A 0.9 g Wi-Fi video module, 19 × 13 mm, has to sit level above a toy drone's flight board, held against shaking and 20 g landings. Its underside belongs 3 mm above the board, the height at which its four-pin connector is mated; taken from the module's centre, that connector is 1.8 × 5.5 mm and centred 6.6 mm to one side and 3 mm aft. This support goes between the two boards by hand, 200,000 times a year.

Screws or clips would need holes in two crowded boards. A block of double-sided foam tape, 3 mm thick, sets the height, holds both faces and damps shaking, all in one operation.

I make it 8 × 6 mm and put it under the module's centre, so the module doesn't tip. Its edge stays 1.7 mm from the connector. In a 20 g landing the module pulls with 0.0009 × 20 × 9.81 = 0.18 N, which over 48 mm² is under 4 kPa, a small load for the adhesive. Corners of 1 mm radius are less likely to peel when the pad is taken off its liner. The shape is a plain die-cut blank.

The part in build123d (millimetres):

```python
"""Foam pad."""

from build123d import *

PAD_SIZE, PAD_CORNER = (8, 6, 3), 1

with BuildPart() as pad:
    with BuildSketch():
        RectangleRounded(*PAD_SIZE[:2], PAD_CORNER)
    extrude(amount=PAD_SIZE[2])

result = pad.part
```
